Design the bare circuit board that carries and connects a hoist gripper's electronics. All places are (x, y) in mm from one datum.

- M3 spacers: (5, 5), (60, 5), (5, 55), (60, 55).
- Headers, 2.5 pitch, 0.64 square posts, rows along y, centred at: 2-way (5.1, 38.8), (13.4, 18.5); 3-way (24.9, 15.3), (24.9, 31.7), (24.9, 48.1), (36.3, 31.7), (36.3, 48.1); 7-way (13.4, 40.5); 8-way (58.9, 26.5); 9-way (47.8, 27.8).
- Three power packages, 2.54 pitch, leads 0.75 x 0.5: row along y at (5.2, 25.2); rows along x at (25.2, 5.2), (36.8, 5.2). Their bodies start at x = -1.1 and y = -1.1.
- 24 small leaded parts, yours to place.

The cover leaves room to x = 73, y = 72. Supply current is 1 A. A 50 N push on any header may bend it 1 mm. Cleanroom air, 40 °C. 1,000 a year.

The spacers and the package bodies set the outline. I take 65 x 60 mm, which leaves 5 mm outside each screw and 1.1 mm to the packages.

I size the thickness for a push on the 8-way header, near the free right edge. With a strip 30 mm wide working over a 50 mm span, 1.6 mm FR4 bends about 0.64 mm; 1.0 mm would bend about 2.6 mm.

Two copper layers are enough: tracks mostly on top, a ground pour below. The board is drilled, plated, etched and routed in panels, so the shape needs no tooling of its own.

The screw holes are 3.5 mm, for M3 with some play. The 102 lead holes use six drills from 0.7 to 1.2 mm. A header post measures 0.9 mm across its corners and gets 1.0 mm. The power leads, also 0.9 mm across, get 1.2 mm, because bent leads line up less well.

The model, in FreeCAD:

```python
"""Board."""

import FreeCAD as App
import Part
from FreeCAD import Vector

BOARD_L, BOARD_W = 65, 60
BOARD_T = 1.6
MOUNT_D, MOUNT_INSET = 3.5, 5  # M3 clearance, on 55 x 50
GRID = 2.54
MOUNTS = [(x, y) for x in (MOUNT_INSET, BOARD_L - MOUNT_INSET) for y in (MOUNT_INSET, BOARD_W - MOUNT_INSET)]
XH_PITCH, XH_SIZES = 2.5, (2, 3, 7, 8, 9)
OUTPUT_CAN = (4, 7, 1.5, 0.2, 0)
LARGE_CAN = (6.3, 11, 2.5, 3.8, 2.3)  # stands over U1's joints and D1
SMALL_CAN = (5, 11, 2, 3, 1.5)  # stands over U2's joints


def row(count, pitch, y=0):
    return [((k - (count - 1) / 2) * pitch, y) for k in range(count)]


PATTERNS = {
    **{f"XH{n}": (1.0, row(n, XH_PITCH)) for n in XH_SIZES},
    "TO-220": (1.2, row(3, GRID)),
    "TO-92": (0.8, [(-GRID, 0), (0, GRID), (GRID, 0)]),
    "resistor": (0.7, row(2, 4 * GRID)),
    "DO-41": (1.1, row(2, 4 * GRID)),
    "upright resistor": (0.9, row(2, GRID)),
    "upright DO-34": (0.7, row(2, GRID)),
    "TE5 fuse": (0.9, row(2, 2 * GRID)),
    "ceramic": (0.8, row(2, 2.5)),
    "output can": (0.7, row(2, OUTPUT_CAN[2])),
    "large can": (0.8, row(2, LARGE_CAN[2], LARGE_CAN[4])),
    "small can": (0.8, row(2, SMALL_CAN[2], SMALL_CAN[4])),
}
LEFT_X, SENSOR_X1, SENSOR_X2 = 13.4, 24.9, 36.3
SENSOR_Y, SENSOR_STEP = 31.7, 16.4
POWER_INSET, REG_AT = 5.2, 25.2  # pin rows from the edge; each regulator's place along its edge
UPPER_PAIR, LOWER_PAIR = (41.8, 47.6), (30.5, 18)  # resistors side by side
FEED_PAIR, FEED_STEP = (23.6, 23.4), 3.4  # the regulators' feed resistors
PARTS = {
    "CN280": ("XH7", LEFT_X, 40.5, 90),
    "CN281": ("XH2", 5.1, 38.8, 90),
    "CN282": ("XH2", LEFT_X, 18.5, 90),
    "CN283": ("XH3", SENSOR_X1, SENSOR_Y - SENSOR_STEP, 90),
    "CN284": ("XH3", SENSOR_X1, SENSOR_Y, 90),
    "CN285": ("XH3", SENSOR_X1, SENSOR_Y + SENSOR_STEP, 90),
    "CN286": ("XH9", 47.8, 27.8, 90),
    "CN287": ("XH8", 58.9, 26.5, 90),
    "CN288": ("XH3", SENSOR_X2, SENSOR_Y, 90),
    "CN289": ("XH3", SENSOR_X2, SENSOR_Y + SENSOR_STEP, 90),
    "U1": ("TO-220", POWER_INSET, REG_AT, 90),
    "U2": ("TO-220", REG_AT, POWER_INSET, 180),
    "Q1": ("TO-92", 50, 47, 90),
    "Q2": ("TO-92", 37.75, 20.35, 0),
    "Q3": ("TO-220", 36.8, POWER_INSET, 0),
    "R1": ("resistor", *UPPER_PAIR, 90),
    "R2": ("resistor", 53.2, 33, 90),
    "R3": ("resistor", UPPER_PAIR[0] + GRID, UPPER_PAIR[1], 90),
    "R4": ("resistor", *LOWER_PAIR, 90),
    "R5": ("resistor", LOWER_PAIR[0] + GRID, LOWER_PAIR[1], 90),
    "R6": ("upright resistor", *FEED_PAIR, 270),
    "R7": ("resistor", 47.5, 12.3, 0),
    "R8": ("resistor", 8.3, 10.9, 0),
    "R9": ("upright resistor", FEED_PAIR[0] + FEED_STEP, FEED_PAIR[1], 270),
    "D1": ("DO-41", 8.5, 25.4, 90),
    "D2": ("DO-41", 20.3, 10.3, 270),
    "D3": ("DO-41", 43, 24.9, 270),  # the brake coil's suppressor
    "D4": ("DO-41", 19.6, 27.9, 90),  # inlet suppressor
    "D5": ("upright DO-34", 37.75, 25.1, 180),  # the start line's zener
    "F1": ("TE5 fuse", 31.1, 28.6, 270),  # inlet fuse
    "F2": ("TE5 fuse", 39.3, 16, 0),  # brake fuse
    "C1": ("output can", 4.2, 32.3, 180),
    "C2": ("output can", 16.4, 8.9, 270),
    "C3": ("large can", 5.1, 24.6, 90),
    "C4": ("small can", 28.1, 6.6, 0),
    "C5": ("ceramic", POWER_INSET, 19, 270),  # on the underside
    "C6": ("ceramic", 30.4, POWER_INSET, 90),  # on the underside
}


def place(ref):
    _, x, y, angle = PARTS[ref]
    return App.Placement(Vector(x, y, 0), App.Rotation(Vector(0, 0, 1), angle))


def holes(ref):
    return [place(ref).multVec(Vector(x, y, 0)) for x, y in PATTERNS[PARTS[ref][0]][1]]


def drill(diameter, at):
    return Part.makeCylinder(diameter / 2, BOARD_T + 2, at - Vector(0, 0, 1))


board = Part.makeBox(BOARD_L, BOARD_W, BOARD_T)
drills = [drill(MOUNT_D, Vector(x, y, 0)) for x, y in MOUNTS]
for ref, (pattern, *_) in PARTS.items():
    drills += [drill(PATTERNS[pattern][0], at) for at in holes(ref)]

result = board.cut(drills)
Part.show(result)
```
